Please design the housing of a 16 A outlet to IEC 60320 C19, two per unit and 6,000 a year. Datum: the board face under the outlet's centre; x along the panel, y down, z toward the plug.

- Rear panel: 1.21 thick, inner face at z = 33.79, opening 41.7 × 33.7.
- Both board and panel have 3.2 holes at x = ±25.5, y = -7, for 2.9 tapping screws.
- Pins at (6.5, -4), (0, 4) and (-6.5, -4). Each contact has jaws 10 wide, flared at z = 32 with 2.3 between them, on a bar whose top is at z = 17.6. They're soldered to the board first and need holding in line and against pull. In the pins' order, the bars run on sideways to their solder tails as far as x = 17.7, -11.2 and -17.7, at y = -2.3, 2.3 and -5.7.
- A light pipe at (17.3, 13.3): 4.4 wide at its foot up to z = 17.4, then 2.9 tapering to 2.6.
- Some plugs have a latch in the middle of the upper side.

Plugs are pushed and pulled with 50 N. The neighbouring outlet begins at x = -30.

The standard fixes the boss at 28 × 20 and the room for the plug's shroud; I make the groove 18 deep. The rest is one moulding in flame-retardant polycarbonate, with draft and no undercuts.

It passes the panel and stands 2.5 proud. A flange bears behind the panel against pull. A post at each end takes one screw from the panel and one from the board, so a push hangs on the panel's two screws. It acts 7 below them, and the flange's upper edge bears on the panel 11 above them, so each screw takes 50 × 18 / 11 / 2 = 41 N. Four feet also stand on the board.

Ribs divide the boss into pockets, open at the back, so the body drops over the soldered contacts. Tongues beside each slot enter the jaws' flare and keep them in line. The body's back face at z = 17.7 lies just over the contacts' bars and holds them against pull.

The latch window opens to the back, and its sides lean 3.5° so that the mould's halves can shut on them. The corners are cored; one core goes right through for the light pipe.

The model, in FreeCAD:

```python
"""C19 body."""

import math

import FreeCAD as App
import Part
from FreeCAD import Vector

T = 1.21
ROW_DEPTH = 35
FACE_Z = 37.5
BLOCK_H, WALL, RIB, GROOVE_DEPTH, FLANGE = 33, 1.8, 1.35, 18, 1.5
PANEL_Z, FLOOR_Z = ROW_DEPTH - T, FACE_Z - GROOVE_DEPTH - WALL
ROOT_R, WINDOW_W, SHUT_OFF = 0.6, 7.5, 3.5  # inside corners; the latch window at its foot, and the lean of its sides
POST_D, POST_OUT, POST_Y, PILOT_D, PILOT_L = 6.4, 5, -7, 2.5, 16  # a post at each end is screwed to the panel and to the board
C19_L, C19_PINS, C19_PIPE = 41, {"L": (6.5, -4), "PE": (0, 4), "N": (-6.5, -4)}, (17.3, 13.3)
FLARE = (1.65, FACE_Z - 5.5)

ORIGIN, X_AXIS, Z_AXIS = Vector(0, 0, 0), Vector(1, 0, 0), Vector(0, 0, 1)


def frustum(w0, h0, w1, h1, height):
    """A block on z = 0, w0 x h0 at its foot and w1 x h1 at its top."""
    wedge = Part.makeWedge(-w0 / 2, 0, -h0 / 2, -h1 / 2, -w1 / 2, w0 / 2, height, h0 / 2, h1 / 2, w1 / 2)
    return wedge.rotated(ORIGIN, X_AXIS, 90)


def drafted(size, z0, z1, draft=0.5):
    """An oblong at z0, extruded to z1 and narrowing on its way."""
    w, h = size[:2]
    r = size[2] if len(size) > 2 else 0
    height = abs(z1 - z0)
    inset = height * math.tan(math.radians(draft))
    if r:
        # two crossing blocks, and a quarter of a cone in each corner
        along = frustum(w, h - 2 * r, w - 2 * inset, h - 2 * r, height)
        across = frustum(w - 2 * r, h, w - 2 * r, h - 2 * inset, height)
        quarter = Part.makeCone(r, r - inset, height, ORIGIN, Z_AXIS, 90)
        corners = [
            quarter.rotated(ORIGIN, Z_AXIS, angle).translated(Vector(sx * (w / 2 - r), sy * (h / 2 - r), 0))
            for angle, sx, sy in ((0, 1, 1), (90, -1, 1), (180, -1, -1), (270, 1, -1))
        ]
        prism = along.multiFuse([across] + corners).removeSplitter().Solids[0]
    else:
        prism = frustum(w, h, w - 2 * inset, h - 2 * inset, height)
    if z1 < z0:
        prism = prism.rotated(ORIGIN, X_AXIS, 180)
    return prism.translated(Vector(0, 0, z0))


def each(points, solid):
    """A copy of a solid at each point."""
    return Part.makeCompound([solid.translated(Vector(x, y, 0)) for x, y in points])


def c19_outline(grow=0):
    """IEC 60320 C19 boss, 28 x 20."""
    return 28 + 2 * grow, 20 + 2 * grow, 4 + 1.3 * grow


def groove(outline, gap):
    """The room for a plug's shroud. The boss has the standard's size at its root."""
    root_z = FACE_Z - GROOVE_DEPTH
    room = drafted(outline(gap), FACE_Z, root_z).cut(drafted(outline(), root_z, FACE_Z + 1)).Solids[0]
    return room.makeFillet(ROOT_R, [e for e in room.Edges if e.CenterOfMass.z < root_z + 0.01])


def latch_window(outline, gap):
    """The room for a locking plug's latch, open to the back. It leans out of the groove, as the mould's halves shut on its sides."""
    foot = (WINDOW_W, BLOCK_H - outline(gap)[1] + 2.2)
    return drafted(foot, FLOOR_Z, PANEL_Z - WALL, SHUT_OFF).translated(Vector(0, -BLOCK_H / 2, 0))


C19 = dict(length=C19_L, outline=c19_outline, gap=3.5, pins=C19_PINS, slot=6.5, pipe=C19_PIPE,
           feet=[-9, 9], ribs=[(0, 0, 30, RIB), (0, -10, RIB, 20), (-7, 10, RIB, 20)],
           cores=[(sx * C19_PIPE[0], sy * C19_PIPE[1]) for sx, sy in ((1, -1), (-1, -1), (-1, 1))])


def outlet(length, outline, gap, pins, slot, pipe, feet, ribs, cores):
    """Its posts and feet stand on the board at z = 0; its posts and flange bear behind the rear panel."""
    # one for each contact, and an empty one: the rib at x = -7 lies over the earth contact's bar
    pockets = drafted(outline(-1.15), FLOOR_Z, FACE_Z - WALL)
    for x, y, w, h in ribs:
        pockets = pockets.cut(drafted((w, h), FACE_Z - WALL, FLOOR_Z).translated(Vector(x, y, 0)))
    pockets = Part.makeCompound([
        pocket.makeFillet(ROOT_R, [e for e in pocket.Edges if e.CenterOfMass.z > FLOOR_Z + 0.01])
        for pocket in pockets.Solids
    ])

    # it stands in a contact's flare, beside the slot, and holds the contact in line with it
    sections = []
    for w, h, z in ((1.35, 1.1, FLARE[1] - 1.6), (1.4, 2.2, FLARE[1]), (1.5, 2.3, FACE_Z - WALL)):
        corners = [(-1, -1), (1, -1), (1, 1), (-1, 1), (-1, -1)]
        sections.append(Part.makePolygon([Vector(sx * w / 2, sy * h / 2, z) for sx, sy in corners]))
    tongue = Part.makeLoft(sections, True, True)

    span = length + 2 * POST_OUT
    pilot = Part.makeCone(PILOT_D / 2, PILOT_D / 2 - 0.15, PILOT_L)
    panel_pilot = Part.makeCone(PILOT_D / 2, PILOT_D / 2 - 0.15, PILOT_L, Vector(0, 0, PANEL_Z), Vector(0, 0, -1))
    post = Part.makeCone(POST_D / 2 - 0.3, POST_D / 2, PANEL_Z)
    posts = [(-span / 2, POST_Y), (span / 2, POST_Y)]

    body = drafted((length, BLOCK_H, 1), PANEL_Z, FACE_Z, 1)
    for part in (
        drafted((length, BLOCK_H, 1), PANEL_Z, FLOOR_Z),
        drafted((length + 2 * FLANGE, BLOCK_H + 2 * FLANGE, 2), PANEL_Z, PANEL_Z - WALL, 1),
        drafted((span, POST_D - 1.4), PANEL_Z, PANEL_Z - WALL, 1).translated(Vector(0, POST_Y, 0)),
        drafted((span, WALL), PANEL_Z, FLOOR_Z).translated(Vector(0, POST_Y, 0)),
        each(posts, post),
    ):
        body = body.fuse(part)
    body = body.removeSplitter()
    body = body.cut(each(posts, pilot)).cut(each(posts, panel_pilot))

    foot_points = [(x, s * (BLOCK_H / 2 - 1.1)) for x in feet for s in (-1, 1)]
    body = body.fuse(each(foot_points, drafted((5, WALL), FLOOR_Z, 0, 1)))

    body = body.cut(groove(outline, gap)).cut(pockets).cut(latch_window(outline, gap))

    body = body.cut(each(list(pins.values()), drafted((slot + 0.4, 2.7), FACE_Z, FACE_Z - WALL, 6)))
    tongue_points = [(x + s * (slot / 2 + 0.9), y) for x, y in pins.values() for s in (-1, 1)]
    body = body.fuse(each(tongue_points, tongue))

    # the corners are cored from the back
    core = Part.makeCone(1.65, 1.48, FACE_Z - WALL - FLOOR_Z, Vector(0, 0, FLOOR_Z))
    body = body.cut(each(cores + [pipe], core))
    body = body.cut(Part.makeCylinder(1.48, WALL, Vector(pipe[0], pipe[1], FACE_Z - WALL)))
    return body.removeSplitter()


result = outlet(**C19)
Part.show(result)
```
